Left wall of a punch press frame. It ties the ram's crown plate to the deck under the dies; a second wall stands 680 mm away. y runs back from its near edge, z up from the floor.
- Load: 217 kN at y 2,640, half of it in this wall. It lifts the crown plate (z 1,305 to 1,355) and presses the deck (z 505 to 555) down.
- The ram may shift at most 0.15 mm along y at die level, z 950.
- A beam (z 946 to 1,247, from y 540) and sheet (to y 3,935) pass through the wall.
- Two turrets with their shafts, 1,140 across, enter sideways at y 3,120, between z 765 and 1,305.
- A tank cover 280 across, at y 4,200, z 330, comes off through the wall.
- Table arms: two M16 each, 90 apart, at z 720, y 1,400, 2,600 and 3,820.
- Mounts at z 110, roof at z 2,072, cabinet from y 4,550.
- 60 a year.

Stiffness decides this wall. Open at the near end, its upper arm would turn at the ram by F·b²/2EI = 108,500·1,510²/(2·210,000·1.04·10⁹) = 0.57 mrad. Die level lies 750 mm below the arm's middle, so that makes 0.43 mm, and 0.15 is allowed. I therefore close the throat at both ends. Treated as merely resting there, the same arm turns 0.11 mrad, or 0.08 mm.

The plate is S355, 60 mm thick, flame-cut and welded into the frame. The frame is stress-relieved before its seats are machined, so that welding can't move them afterwards.

The throat runs from y 380 to 4,150. Its top is at z 1,255 over the beam and rises to 1,400 from y 2,750, because the turret's shaft wouldn't pass under 1,255. That leaves 592 mm of plate above, stressed to about 26 N/mm² (9.1·10⁷ N·mm over 60·592²/6). The throat's corners have 60 mm radii. A 300 mm hole clears the tank cover.

CAD program (build123d, mm):

```python
"""Left side plate."""

from itertools import pairwise
from typing import NamedTuple
from build123d import *

RIGHT, LEFT, BACK, FRONT, UP, DOWN = (1, 0, 0), (-1, 0, 0), (0, 1, 0), (0, -1, 0), (0, 0, 1), (0, 0, -1)
SIDES = (1, -1)
HERE = Location()
CUT = Mode.SUBTRACT


def facing(at, way):
    """A place whose z points along way; its x stays level."""
    across = Vector(RIGHT) if abs(way[2]) == 1 else Vector(UP).cross(Vector(way))
    return Plane(at, x_dir=across, z_dir=way).location


def pointing(place, way=UP):
    """Where an axis of a place points."""
    return tuple(round(v, 6) + 0 for v in (place * Pos(way)).position - place.position)


def each(outer, inner):
    return [a * b for a in outer for b in inner]


def raised(places, *heights):
    return each(places, [Pos(0, 0, z) for z in heights])


def span(size, middle=0):
    return (middle - size / 2, middle + size / 2)


def middle(ends):
    return sum(ends) / 2


def grid(xs, ys, z=0):
    return [Pos(x, y, z) for x in xs for y in ys]


def both_sides(x, ys, zs):
    """Places that look outward, right side first."""
    return [facing((s * x, y, z), (s, 0, 0)) for s in SIDES for y in ys for z in zs]


def pairs_at(ys):
    """Right and left copies of a piece that is drawn on the right, about y = 0."""
    return [Pos(0, y, 0) * Rot(0, 0, turn) for turn in (0, 180) for y in ys]


class Screws(NamedTuple):
    """A pattern of like screws: each seat lies under a head, with the shank toward its -z."""

    standard: str
    d: int
    length: int
    seats: list

    def on(self, places):
        return self._replace(seats=each(places, self.seats))

    def within(self, place):
        return self.on([place.inverse()])


CAP = "ISO4762"
BUTTON = "ISO7380"
HEX = "ISO4017"
COARSE = {4: 0.7, 5: 0.8, 6: 1, 8: 1.25, 10: 1.5, 12: 1.75, 16: 2, 24: 3}
TURRET_Y = 3120
SKIN = 2
FRAME_HALF, FRAME_LENGTH, FRAME_BOTTOM, FRAME_TOP = 400, 4550, 110, 1992
FRAME_PLATE = 60
FRAME_INNER = FRAME_HALF - FRAME_PLATE
BROW_Y, BROW_Z, CHIN_Y, CHIN_Z = 300, 1815, 265, 330  # the two cut corners of the near end
THROAT_Y, THROAT_R, LINTEL_Z = (380, 4150), 60, 1255
SILL_Z, BAY_Y, BAY_Z = 760, 2750, 1400  # the throat is raised behind the guards
LIFT_HOLE_D, LIFT_HOLE_Y, LIFT_HOLE_Z = 100, (855, 3780), 1765
HAND_HOLE_D, HAND_HOLES = 180, ((TURRET_Y, 370), (4370, 630))  # to the lower stub shaft's screws; to filter, filler and pump valves
CROWN_Z = (1305, 1355)
POST_X = 368
HOOD_FRONT = 72
ROOF_Z = 2074
ROOF_SEAM_Y = (416, 1200, 2420, FRAME_LENGTH)
HOOD_SCREW_X, HOOD_SCREW_Z = span(694), (1000, 1785)
HOOD_SCREWS = Screws(BUTTON, 6, 12, [facing((x, -HOOD_FRONT, z), FRONT) for x in HOOD_SCREW_X for z in HOOD_SCREW_Z])
ROOF_SCREWS = Screws(BUTTON, 6, 12, [seat for a, b in pairwise(ROOF_SEAM_Y) for seat in grid(HOOD_SCREW_X, (a + 120, b - 120), ROOF_Z)])
COVER_SPACER = ROOF_Z - FRAME_TOP - SKIN
SPACER_STUD = 10
PANEL_SCREW_Z = (178, 675)
STUD_THREAD = 20
PANEL_STUD_AT = [(35, PANEL_SCREW_Z[1]), (673, PANEL_SCREW_Z[1]), (353, PANEL_SCREW_Z[0])]
HOLD_DOWN_Y = 2560
HOLD_DOWN_PLATE = 12
HOLD_DOWNS = [facing((s * POST_X, HOLD_DOWN_Y, LINTEL_Z), DOWN) for s in SIDES]
HOLD_DOWN_PLATE_SCREWS = Screws(CAP, 10, 30, grid([0], span(100), HOLD_DOWN_PLATE))
TANK_HALF = 320
CLEAN_OUT, CLEAN_OUT_D = facing((-TANK_HALF, 4200, 330), LEFT), 250  # to the strainer and the pump's hoses, through the left side plate
LUBRICATOR = facing((FRAME_HALF, 920, 380), RIGHT)
UNIT_SCREWS = Screws(CAP, 6, 25, grid(span(120), [45], 4))
TABLE_ARM_Y = (1400, 2600, 3820)
ARM_FLANGE = 20
TABLE_ARM_SCREWS = Screws(CAP, 16, 45, [facing((FRAME_HALF + ARM_FLANGE, y, 720), RIGHT) for y in span(90)])  # the gusset's heel bears on the frame below them
GUARD_Y = (2500, 4200)
CHEEK_SCREWS = Screws(BUTTON, 8, 20, [facing((s * (FRAME_HALF + SKIN), middle(GUARD_Y) + way * (y - middle(GUARD_Y)), z), (s, 0, 0))
                                      for s in SIDES for way in SIDES for y, z in ((2528, 1300), (2655, 1672))])
SKIRT_FOOT = 715
SKIRT_SCREWS = Screws(BUTTON, 8, 20, both_sides(FRAME_HALF + SKIN, span(640, TURRET_Y), [SKIRT_FOOT + 16]))
DRIVE_GUARD_SCREWS = Screws(BUTTON, 8, 20, [facing((s * (FRAME_HALF + SKIN), y, z), (s, 0, 0)) for s in SIDES for y, z in ((3655, SKIRT_FOOT + 16), (4172, 900), (4050, 1480))])
CABINET_Y = (FRAME_LENGTH, 5560)
CABINET_SCREWS = Screws(HEX, 12, 25, [facing((x, CABINET_Y[0] + SKIN, z), BACK) for x in span(2 * FRAME_HALF - FRAME_PLATE) for z in (300, 1850)])
SIDE_PASS = (840, 660)
VALVE_TERMINALS = [Pos(200, 2835, CROWN_Z[1]), facing((FRAME_HALF, 620, 450), RIGHT)]
CABLE_PASS, LEAF_PASS = (1060, SIDE_PASS[1]), (3600, SIDE_PASS[1])
JUNCTION_BOXES = [Pos(-200, 2835, CROWN_Z[1]), facing((FRAME_HALF, 880, 215), RIGHT)]
SKETCH_PLANES = {"x": (Plane.YZ, RIGHT), "y": (Plane.XZ, BACK), "z": (Plane.XY, UP)}


def barrel(d, z, at=(HERE,), mode=Mode.ADD):
    """A cylinder between two heights on the z of each place."""
    with Locations(*each(at, [Pos(0, 0, middle(z))])):
        Cylinder(d / 2, abs(z[1] - z[0]), mode=mode)


def bore(d, z, at=(HERE,)):
    barrel(d, z, at, CUT)


def outline(points):
    """A sketch through corners (u, v) or (u, v, radius)."""
    with BuildSketch(mode=Mode.PRIVATE) as sketch:
        with BuildLine():
            Polyline(*[p[:2] for p in points], close=True)
        make_face()
        for u, v, radius in (p for p in points if len(p) > 2 and p[2]):
            fillet(sketch.vertices().sort_by_distance((u, v, 0))[0], radius)
    return sketch.sketch


def prism(axis, section, ends, mode=Mode.ADD, at=(HERE,)):
    """A section, (y, z), (x, z) or (x, y), extruded between two values on the axis."""
    plane, way = SKETCH_PLANES[axis]
    sketch = outline(section) if isinstance(section, list) else section
    faces = [place * Pos(Vector(way) * min(ends)) * plane.location * face for place in at for face in sketch.faces()]
    extrude(faces, amount=abs(ends[1] - ends[0]), dir=pointing(at[0], way), mode=mode)


def tap(screws, spare=3):
    """Threaded holes that run some pitches past the screws' tips."""
    bore(screws.d, (-screws.length - spare * COARSE[screws.d], 0), screws.seats)


def spacer_seats(places, length):
    """Threads for the spacers under a cover, spot-faced to suit their length."""
    feet = raised(places, -SKIN - length)
    bore(12, (0, length), feet)
    bore(6, (-SPACER_STUD - 5, 0), feet)


side = -1

faces = (side * FRAME_INNER, side * FRAME_HALF)
with BuildPart() as part:
    prism("x", [(0, CHIN_Z), (CHIN_Y, FRAME_BOTTOM), (FRAME_LENGTH, FRAME_BOTTOM), (FRAME_LENGTH, FRAME_TOP), (BROW_Y, FRAME_TOP), (0, BROW_Z)], faces)
    throat = [(THROAT_Y[0], SILL_Z), (THROAT_Y[1], SILL_Z), (THROAT_Y[1], BAY_Z), (BAY_Y, BAY_Z), (BAY_Y, LINTEL_Z), (THROAT_Y[0], LINTEL_Z)]
    prism("x", [(y, z, THROAT_R) for y, z in throat], faces, CUT)
    bore(LIFT_HOLE_D, (-FRAME_PLATE, 0), both_sides(FRAME_HALF, LIFT_HOLE_Y, [LIFT_HOLE_Z]))
    for y, z in HAND_HOLES:
        bore(HAND_HOLE_D, (-FRAME_PLATE, 0), both_sides(FRAME_HALF, [y], [z]))
    bore(60, (-FRAME_PLATE, 0), both_sides(FRAME_HALF, (SIDE_PASS[0], CABLE_PASS[0]), SIDE_PASS[1:]))
    bore(30, (-FRAME_PLATE, 0), both_sides(FRAME_HALF, *zip(LEAF_PASS)))
    if side < 0:
        bore(CLEAN_OUT_D + 50, (0, FRAME_HALF), [CLEAN_OUT])
    bore(12, (-STUD_THREAD - 6, 0), [facing((side * FRAME_HALF, y, z), (side, 0, 0)) for y, z in PANEL_STUD_AT])  # M12
    spacer_seats(HOOD_SCREWS.seats + ROOF_SCREWS.seats, COVER_SPACER)
    for screws in (TABLE_ARM_SCREWS.on(pairs_at(TABLE_ARM_Y)), CHEEK_SCREWS, DRIVE_GUARD_SCREWS, SKIRT_SCREWS, HOLD_DOWN_PLATE_SCREWS.on(HOLD_DOWNS), CABINET_SCREWS,
                   UNIT_SCREWS.on([LUBRICATOR, VALVE_TERMINALS[1], JUNCTION_BOXES[1]])):
        tap(screws)

result = part.part
```
